This is the front half of a toy robot's left upper arm, split on the plane through shoulder and elbow axes. Origin: shoulder axis at the torso's face; X outward, Z up.
- Torso: bore 22 mm, from X = 0 to -22, room behind. It closes round the arm, as does the forearm.
- Forearm: upright bore 18 mm at X = 26.4, from Z = -38.5, 28 long. Just under it, stop ribs 13 mm either side of the axis begin 3 mm behind the split; the swing ends at 90 degrees each way.
- Shoulder cap: sits at X = 14.4, Z = 26. Its tongue, 10.6 x 2 mm, hangs in front of the split with a 5.2 mm hole at Z = 21.2.
- Back half: 5.2 mm sockets, 1 deep, at (14.4, 21.2) and (26.4, -29), for 2.6 x 10 screws.
- Load: 90 N sideways, 113 mm below the shoulder and 75 below the elbow bore's mouth, ten seconds.
- 200,000 yearly.

The sideways pull rules: 90 × 0.113 = 10 N m at the shoulder and 90 × 0.075 = 6.8 N m at the elbow. I mould the half in ABS and give it half of two hollow, flanged pegs.

The shoulder peg is 21.8 mm with a 2.6 mm wall at its root: 10,200/675 mm³ = 15 MPa. The elbow peg is 17.8 mm with a 3.2 mm wall: 6,750/460 = 15 MPa. Flanges of 27 and 22 mm keep them in their bores.

Between the pegs the arm narrows, so the biceps get a 2.2 mm wall. Two spars run up from the elbow, and two ribs carry the shoulder peg's walls on into the shell. The creases there remain the most stressed spot and need a pull test.

A slot takes the cap's tongue, and the upper screw boss passes through its hole, so that one screw also pins the cap. A 6 mm lug on the elbow flange points forward and meets the stop ribs after 90 degrees.

The part in build123d (millimetres):

```python
"""Left upper arm front, drawn in its place on the robot: the brief's origin lies at X = 50.6, Z = 178."""

import math
from functools import cache
from itertools import accumulate
from build123d import *

FRONT, BACK = -1, 1  # the halves part at y = 0
LEFT = 1
WALL = 1.6
LEAN = math.tan(math.radians(1.5))  # draft of the sculpted sides
DRAFT = math.tan(math.radians(1))  # draft of flat faces
RIB_DRAFT = math.tan(math.radians(0.6))  # draft of ribs, bosses and bores
CONE = math.tan(math.radians(3))  # end faces of round parts that lie in the parting
PLAY = 0.1  # a peg's radius is this much under its eye's
SCREW = (2.6, 10)
PILOT = 0.8  # of the thread's diameter
BOSS_D, WELL_D, WELL_OUTER_D, SCREW_HOLE_D = 5, 5.4, 8, 2.8
SPIGOT = 1  # each boss enters its well's socket this far, and locates the halves
RIB = 1.2
FLANGE = 1.8  # thickness of the pegs' flanges
LUG, LUG_FALL = (6, 1.6), 0.5
SHOULDER_Z, SHOULDER_X = 178, 50.6
SHOULDER_D, SHOULDER_FLANGE_D, SHOULDER_WALL, SHOULDER_EYE = 22, 27, 2.6, 22  # eye, flange, the peg's wall at its root, and the length over both bearings
ELBOW_D, ELBOW_FLANGE_D, ELBOW_WALL, ELBOW_EYE = 18, 22, 3.2, 28
PEG_FILLET = 1.2
DRUM_COLLAR_D = 37.2
DRUM = [(52.9, 20.4), (53.5, 21.5), (55.2, 21.9), (60, 21.3), (65, 19.5), (69, 16.8), (72, 12.5)]  # x, radius
SHOULDER_BALL = [(63, 13), (68, 15.4), (72, 16.2), (76, 15), (79.5, 11.5), (81.6, 7), (82.3, 3)]
ARM_X, ELBOW_Z = 77, 139.5
BICEPS = [(150, 66, 88, 11, 11), (157, 66.4, 87.3, 10.5, 10.5), (163, 67, 85.5, 10, 10), (171, 66, 81.6, 9.5, 9.5), (178, 65, 78, 8, 8)]
BICEPS_WALL = 2.2
SPARS = [[(68, ELBOW_Z, 0), (70.2, ELBOW_Z, 0), (70.6, 159, 0), (69.4, 188, 0), (67.8, 188, 0), (67, 159, 0)],  # they carry the elbow peg's walls through the biceps' waists
         [(83.6, ELBOW_Z, 0), (85.8, ELBOW_Z, 0), (85.8, 186, 0), (78.6, 186, 0), (78.4, 169, 0), (83, 156, 0)]]
ELBOW = [(139.9, 12.3), (143, 14), (148, 14.6), (153, 13.5), (156, 11.6), (157.6, 8.5)]  # z, radius
ELBOW_PAD = (8, 144.8, 15.5)  # diameter, z, reach from the arm's axis
CAP_X, CAP_Z = 65, 204
CAP_LUG = [(57.4, 190, 0), (69, 190, 0), (72.2, 195.5, 1), (72.2, CAP_Z, 0.4), (57.4, CAP_Z, 0.4)]
CAP_GUSSET, CAP_GUSSET_DEPTH = [(64, 191, 0), (68.6, 191, 0), (76.6, CAP_Z - 0.2, 0.4), (64, CAP_Z - 0.2, 0)], 7
CAP_LUG_DEPTH, CAP_PIN = 11.5, (CAP_X, 199.2)
TONGUE = (10.6, 2)  # width and thickness
UPPER_ARM_SCREWS = [CAP_PIN, (ARM_X, 149)]
FOREARM_LUG_R = 14


def blend(rows, count):
    """Rows at even steps, on curves that pass through the given ones and never overshoot them."""
    steps = [math.hypot(b[0] - a[0], max(abs(v - u) for u, v in zip(a[1:], b[1:]))) for a, b in zip(rows, rows[1:])]
    rates = [[(v - u) / h for u, v in zip(a, b)] for a, b, h in zip(rows, rows[1:], steps)]
    slopes = [rates[0], *([2 * p * q / (p + q) if p * q > 0 else 0 for p, q in zip(a, b)] for a, b in zip(rates, rates[1:])), rates[-1]]
    starts, out = [0, *accumulate(steps)], []
    for i in range(count):
        s = i * starts[-1] / (count - 1)
        k = min(sum(s >= start for start in starts), len(steps)) - 1
        t, h = (s - starts[k]) / steps[k], steps[k]
        out.append(tuple((1 + 2 * t) * (1 - t) ** 2 * a + t * (1 - t) ** 2 * h * p + t * t * (3 - 2 * t) * b + t * t * (t - 1) * h * q
                         for a, b, p, q in zip(rows[k], rows[k + 1], slopes[k], slopes[k + 1])))
    return out


def stations(rows, inset, count):
    """Even rows of a body whose faces lie by inset under (or, if negative, over) those of the given rows."""
    fine = blend(rows, 240)
    if inset:
        low, high = rows[0][0] + max(inset, inset / 2), rows[-1][0] - max(inset, inset / 2)
        levels = [low, *(r[0] for r in fine[::3] if low + 0.05 < r[0] < high - 0.05), high]
        near = [[(r, math.copysign(math.sqrt(inset**2 - (r[0] - z) ** 2), inset)) for r in fine if abs(r[0] - z) < abs(inset)] for z in levels]
        fine = [(z, *((min if inset > 0 else max)(r[k] - off for r, off in around) for k in range(1, len(rows[0])))) for z, around in zip(levels, near)]
    return blend([r for r in fine if r[-1] > 1 and (len(r) == 2 or r[1] + r[2] > 1.5)], count)


def half(solid, side, inset=0):
    """What lies on one side of the parting; a room runs a little past it."""
    return solid.split(Plane.XZ.offset(side * 0.3 * (inset > 0)), Keep.TOP if side == FRONT else Keep.BOTTOM)


def arch(foot, width, out, lean, full):
    """Half a section, from side to side. full: 2 is an ellipse, 5 nearly square."""
    points = [foot + (width, 0, 0), foot + out, foot - (width, 0, 0)]
    ways = [out - (lean, 0, 0), Vector(lean - width, 0, 0), -out - (lean, 0, 0)]
    return Edge.make_spline(points, [way * (8 * 2 ** (-1 / full) - 4) for way in ways], parameters=[0, 1, 2], scale=False)


def both_edges(rows):
    return [r if len(r) == 5 else (r[0], -r[1], *r[1:]) for r in rows]


def lump(rows, side, inset=0, full=2.3, count=14):
    """Half of a sculpted body, lofted upward, with draft on its sides and on both ends."""
    levels = stations([(z, -x0, x1, front if side == FRONT else back) for z, x0, x1, front, back in both_edges(rows)], inset, count)
    past, wires = 0.6, []
    for k, (z, left, right, depth) in enumerate(levels):
        a, b = levels[max(k - 1, 0)], levels[min(k + 1, count - 1)]
        steep = min(math.hypot(1, max(abs(b[1] - a[1]), abs(b[2] - a[2])) / (b[0] - a[0])), 4)
        tilt = DRAFT * (1 - 2 * (z - levels[0][0]) / (levels[-1][0] - levels[0][0]))
        width, out = (right + left) / 2, Vector(0, side, tilt)
        edge = arch(Vector(right - width, 0, z) - out * past, width, out * (depth + past), min(LEAN * steep * depth, 0.3 * width), full)
        wires.append(Wire([edge, Edge.make_line(edge @ 1, edge @ 0)]))
    return half(Solid.make_loft(wires), side, inset)


def turned(points, plane=Plane.XY):
    """A body of revolution about the plane's normal, from (radius, height) points."""
    section = Face(Wire.make_polygon([(r, 0, h) for r, h in points]))
    return Solid.revolve(section, 360, Axis.Z).moved(plane.location)


def along_x(z, side, hand=LEFT):
    return Plane((0, 0, z), x_dir=(0, -side, 0), z_dir=(hand, 0, 0))


def along_y(x, z, side=BACK):
    return Plane((x, 0, z), x_dir=(1, 0, 0), z_dir=(0, side, 0))


def along_z(x, side):
    return Plane((x, 0, 0), x_dir=(0, -side, 0), z_dir=(0, 0, 1))


def barrel(rows, plane, side, inset=0):
    """Half of a round body whose axis lies in the parting, from (place, radius) rows."""
    curve = [Vector(r, 0, s) for s, r in stations(rows, inset, 12)]
    ends = [curve[-1], Vector(0, 0, curve[-1].Z + CONE * curve[-1].X), Vector(0, 0, curve[0].Z - CONE * curve[0].X), curve[0]]
    section = Face(Wire([Edge.make_spline(curve), *(Edge.make_line(a, b) for a, b in zip(ends, ends[1:]))]))
    return half(Solid.revolve(section, 360, Axis.Z).moved(plane.location), side, inset)


def drum(radius, start, end, plane, side, inset=0, bevel=0):
    """Half of a cylinder whose axis lies in the parting; start and end are the tips of its slightly conical faces."""
    r, a, b = radius - inset, start + inset, end - inset
    rim = [(r, b - CONE * r - bevel), (r - bevel, b - CONE * (r - bevel))] if bevel else [(r, b - CONE * r)]
    return half(turned([(0, a), (r, a + CONE * r), *rim, (0, b)], plane), side, inset)


def both_sides(points, x=0):
    """A closed outline from its half at +x, given from the bottom up."""
    return [(x + u, v, r) for u, v, r in points] + [(x - u, v, r) for u, v, r in points[::-1]]


def oblong(width, height, x=0, z=0, corner=0):
    return both_sides([(width / 2, z - height / 2, corner), (width / 2, z + height / 2, corner)], x)


def outline(points, inset=0, level=0):
    """A wire through anticlockwise (u, v, corner radius) points, moved inward by inset."""
    corners = [Vector(u, v, level) for u, v, _ in points]
    ways = [(b - a).normalized() for a, b in zip(corners, corners[1:] + corners[:1])]
    bends = []
    for k, corner in enumerate(corners):
        a, b = ways[k - 1], ways[k]
        turn, inward = math.atan2(a.cross(b).Z, a.dot(b)), Vector(0, 0, 1).cross(a + b).normalized()
        corner += inward * (inset / math.cos(turn / 2))
        radius = points[k][2] and max(points[k][2] - math.copysign(1, turn) * inset, 0.3)
        reach = radius * abs(math.tan(turn / 2))
        bends.append((corner - a * reach, corner + inward * math.copysign(radius / math.cos(turn / 2) - radius, turn), corner + b * reach))
    edges = []
    for bend, following, (_, _, radius) in zip(bends, bends[1:] + bends[:1], points):
        if radius:
            edges.append(Edge.make_three_point_arc(*bend))
        edges.append(Edge.make_line(bend[2], following[0]))
    return Wire(edges)


def drafted(points, start, end, slope=DRAFT, inset=0, plane=Plane.XY):
    """An outline drawn from start to end along the plane's normal, narrowing by slope."""
    wires = [outline(points, inset, start), outline(points, inset + slope * abs(end - start), end)]
    return Solid.make_loft(wires, ruled=True).moved(plane.location)


def prism(points, side, start, end, slope=DRAFT, inset=0):
    """An (x, z) outline drawn away from the parting, from start to end."""
    return drafted(points, -side * start, -side * end, slope, inset, Plane.XZ)


def slab(points, side, depth, inset=0, edge=0):
    """Half of a flat-faced body that stands on the parting; its outer edges are rounded only if edge is given."""
    solid = prism(points, side, -0.3 * (inset > 0), depth - inset, DRAFT, inset)
    if edge > inset:
        solid = solid.fillet(edge - inset, solid.faces().sort_by(Axis.Y)[0 if side == FRONT else -1].edges())
    return solid


def boss(plane, screw=SCREW, outer=BOSS_D, length=40):
    """A cored screw boss that stands from the plane toward its normal."""
    pilot = PILOT * screw[0] / 2
    return turned([(pilot + 0.3, 0), (outer / 2, 0), (outer / 2 + RIB_DRAFT * length, length), (pilot - RIB_DRAFT * length, length), (pilot, 0.4)], plane)


def well_tube(plane):
    return turned([(0, -1), (WELL_OUTER_D / 2, -1), (WELL_OUTER_D / 2 + 50 * RIB_DRAFT, 49), (0, 49)], plane)


def screw_well(plane):
    """From the parting outward: socket for the boss, screw hole, well for the head."""
    socket, hole, well, seat = BOSS_D / 2 + 0.1, SCREW_HOLE_D / 2, WELL_D / 2, SPIGOT + WALL
    return turned([(0, -1), (socket + 0.3, -1), (socket + 0.3, 0), (socket, 0.3), (socket, SPIGOT), (hole, SPIGOT), (hole, seat), (well, seat),
                   (well + 50 * RIB_DRAFT, seat + 50), (0, seat + 50)], plane)


def screw_stock(places, side):
    """What the screws take from a shell's room: bosses in front, the wells' tubes behind."""
    return [boss(along_y(x, z, FRONT).offset(-SPIGOT)) if side == FRONT else well_tube(along_y(x, z)) for x, z in places]


def close_screws(places, side):
    """Finishes the screw joints of the shell that is being built."""
    if side == FRONT:
        add([stock.split(Plane.XZ, Keep.BOTTOM) for stock in screw_stock(places, FRONT)])
    else:
        add([screw_well(along_y(x, z)) for x, z in places], mode=Mode.SUBTRACT)


def bore(diameter, start, end, plane):
    return Solid.make_cylinder(diameter / 2, end - start, plane.offset(start))


def block(x0, x1, y0, y1, z0, z1):
    return Solid.make_box(abs(x1 - x0), abs(y1 - y0), abs(z1 - z0), Plane((min(x0, x1), min(y0, y1), min(z0, z1))))


def stop_lug(x, face, start, reach, bevel=0):
    """A lug that points forward from a peg's flange. Its top falls away from the bore's end, and its flanks meet the stops; bevel, unused here, cuts its front corners."""
    (width, thick), z = LUG, face - FLANGE / 2 - 0.2
    sections = [outline(oblong(width, thick, x, z), 0, start), outline(oblong(width - 0.15, thick - LUG_FALL - 0.1, x, z - LUG_FALL / 2), 0, reach)]
    lug = Solid.make_loft(sections, ruled=True).moved(Plane.XZ.location)
    return lug.chamfer(bevel, None, lug.faces().sort_by(Axis.Y)[0].edges().filter_by(Axis.Z)) if bevel else lug


def arm_peg(eye_d, flange_d, wall, face, root, plane, side, inset=0):
    """Half of a hollow peg that stands along the plane's normal, from its flange behind the eye's inner face to its rounded root."""
    r, rim = eye_d / 2 - PLAY, flange_d / 2
    if inset:
        end, near, far = face - FLANGE - 0.4 + inset, r - wall + WALL - inset, r - inset  # the wall tapers from the root to the flange
        return half(turned([(0, end), (far, end + CONE * far), (near, root - 3), (near, root + 6 - inset - CONE * near), (0, root + 6 - inset)], plane), side, inset)
    top = face - 0.1 - CONE * (rim - r)
    arc = [Vector(r + PEG_FILLET * (1 - math.cos(a)), 0, root + PEG_FILLET * (math.sin(a) - 0.9)) for a in map(math.radians, (0, 40, 80))]
    corners = [arc[2], (arc[2].X, 0, root + 3), (0, 0, root + 3), (0, 0, top - FLANGE - CONE * rim), (rim, 0, top - FLANGE), (rim, 0, top), (r, 0, face - 0.1), arc[0]]
    section = Face(Wire([Edge.make_three_point_arc(*arc), *(Edge.make_line(a, b) for a, b in zip(corners, corners[1:]))]))
    return half(Solid.revolve(section, 360, Axis.Z).moved(plane.location), side)


@cache
def upper_arm_body(side, inset=0):
    """The left one."""
    shoulder, elbow = along_x(SHOULDER_Z, side), along_z(ARM_X, side)
    with BuildPart() as body:
        add(barrel(DRUM, shoulder, side, inset))
        add(barrel(SHOULDER_BALL, shoulder, side, inset))
        add(lump(BICEPS, side, inset * BICEPS_WALL / WALL, 2, 8))
        add(barrel(ELBOW, elbow, side, inset))
        add([slab(CAP_LUG, side, CAP_LUG_DEPTH, inset), slab(CAP_GUSSET, side, CAP_GUSSET_DEPTH, inset)])
        if not inset:
            add(drum(DRUM_COLLAR_D / 2, SHOULDER_X, DRUM[2][0], shoulder, side))
        add(arm_peg(SHOULDER_D, SHOULDER_FLANGE_D, SHOULDER_WALL, SHOULDER_X - SHOULDER_EYE, SHOULDER_X + 0.6, shoulder, side, inset))
        add(arm_peg(ELBOW_D, ELBOW_FLANGE_D, ELBOW_WALL, ELBOW_Z - ELBOW_EYE, ELBOW_Z + 0.25, elbow, side, inset))
    return body.part


@cache
def upper_arm_half(side):
    """The left one."""
    elbow = along_z(ARM_X, side)
    with BuildPart() as room:
        add(upper_arm_body(side, WALL))
        add(screw_stock(UPPER_ARM_SCREWS, side), mode=Mode.SUBTRACT)
        add(prism(oblong(4, 2, CAP_X, CAP_Z - 2.4), side, TONGUE[1] + 0.2, 14, -RIB_DRAFT), mode=Mode.SUBTRACT)  # ties the upper boss to the wall
        for up in (-1, 1):  # these carry the shoulder peg's walls on into the shell
            add(prism(oblong(34, RIB, SHOULDER_X + 17.8, SHOULDER_Z + up * (SHOULDER_D - SHOULDER_WALL) / 2), side, -1, 24, -RIB_DRAFT), mode=Mode.SUBTRACT)
        add([prism(spar, side, -1, 24, -RIB_DRAFT) for spar in SPARS], mode=Mode.SUBTRACT)
        floor = prism(oblong(30, ELBOW_WALL, ARM_X, ELBOW_Z + ELBOW_WALL / 2), side, -1, 16, -DRAFT)  # the elbow peg's root
        add(floor - bore(ELBOW_D - 2 * (PLAY + ELBOW_WALL), ELBOW_Z - 1, ELBOW_Z + 5, elbow), mode=Mode.SUBTRACT)
        low, high = ELBOW_Z - ELBOW_EYE - 1, UPPER_ARM_SCREWS[1][1] - 2
        add(prism(oblong(WALL, high - low, ARM_X, (low + high) / 2), side, -1, 16, -RIB_DRAFT), mode=Mode.SUBTRACT)  # a web along that peg, up to the screw
    with BuildPart() as shell:
        add(upper_arm_body(side))
        add(drum(ELBOW_PAD[0] / 2, ARM_X - ELBOW_PAD[2], ARM_X + ELBOW_PAD[2], along_x(ELBOW_PAD[1], side), side, 0, 0.4))
        if side == FRONT:
            add(turned([(0, 8), (4.5, 8), (4.4, CAP_LUG_DEPTH + 0.1), (3.8, CAP_LUG_DEPTH + 0.8), (3.2, CAP_LUG_DEPTH + 0.8), (2.6, CAP_LUG_DEPTH + 1.4),
                        (0, CAP_LUG_DEPTH + 1.5)], along_y(*CAP_PIN, FRONT)))  # the stud on the lug
            add(stop_lug(ARM_X, ELBOW_Z - ELBOW_EYE, ELBOW_D / 2, FOREARM_LUG_R))
        add(room.part, mode=Mode.SUBTRACT)
        if side == FRONT:
            add(block(CAP_X - TONGUE[0] / 2 - 0.15, CAP_X + TONGUE[0] / 2 + 0.15, -TONGUE[1] - 0.2, 1, CAP_Z - WALL - 0.4, CAP_Z + 1), mode=Mode.SUBTRACT)  # slot for the cap's tongue
        close_screws(UPPER_ARM_SCREWS, side)
    return shell.part


result = upper_arm_half(FRONT)
```
